Where a guide shaft leaves the rear of an aluminium slide body, a rubber stop pad lands around it. The bore there is much wider than the shaft, and it holds a wiper that must not be hit. This part fills the mouth, so that the pad lands on metal.

Requirements:
- Bore: 40 mm H7, with a 0.8 mm chamfer at the mouth.
- Behind the part: a 1.75 mm circlip in its groove, its outer face 4 mm below the body's face.
- Shaft: 25 mm, sliding through without touching.
- Pad: 25 mm inside and 48 mm outside, landing with 3 kN in all.
- The landing face must be level with the body, and the part must stay in when the pad lifts off.
- Oil mist; 1,200 a year.

The ring is turned and parted from free-cutting steel bar, faced to thickness and blackened. At 4 mm thick it rests on the circlip and ends level with the body.

The outside is 40.07 mm, a press fit in the 40 mm H7 bore, so it needs no fixing. At the back a chamfer 0.3 mm deep and 1 mm long starts it squarely. The hole is 27 mm, which leaves 1 mm around the shaft.

After its chamfers the face offers 625 mm² to the pad, and the body outside the mouth gives 450 mm². The ring's share of the blow is 3,000 × 625 / 1,075 = 1.7 kN. That passes through the press fit and the circlip into the body, and the wiper behind is left alone. Without the ring, the pad would have only the 450 mm² and would bulge into the bore.

The model, in OpenSCAD:

```openscad
// Strike ring. The face that the pad lands on is z = 0.

$fn = 96;

BORE_D = 40;  // H7, in the body
STRIKE_T = 4;
STRIKE_BORE = 27;
STRIKE_D = BORE_D + 0.07;  // a press fit, down to the circlip
STRIKE_EDGE = 0.3;
STRIKE_LEAD = 1;

module ring() {
    r_in = STRIKE_BORE / 2;
    r_out = STRIKE_D / 2;

    rotate_extrude()
        polygon([
            [r_in + STRIKE_EDGE, -STRIKE_T],
            [r_out - STRIKE_EDGE, -STRIKE_T],
            [r_out, -STRIKE_T + STRIKE_LEAD],
            [r_out, -STRIKE_EDGE],
            [r_out - STRIKE_EDGE, 0],
            [r_in + STRIKE_EDGE, 0],
            [r_in, -STRIKE_EDGE],
            [r_in, -STRIKE_T + STRIKE_EDGE]
        ]);
}

ring();
```
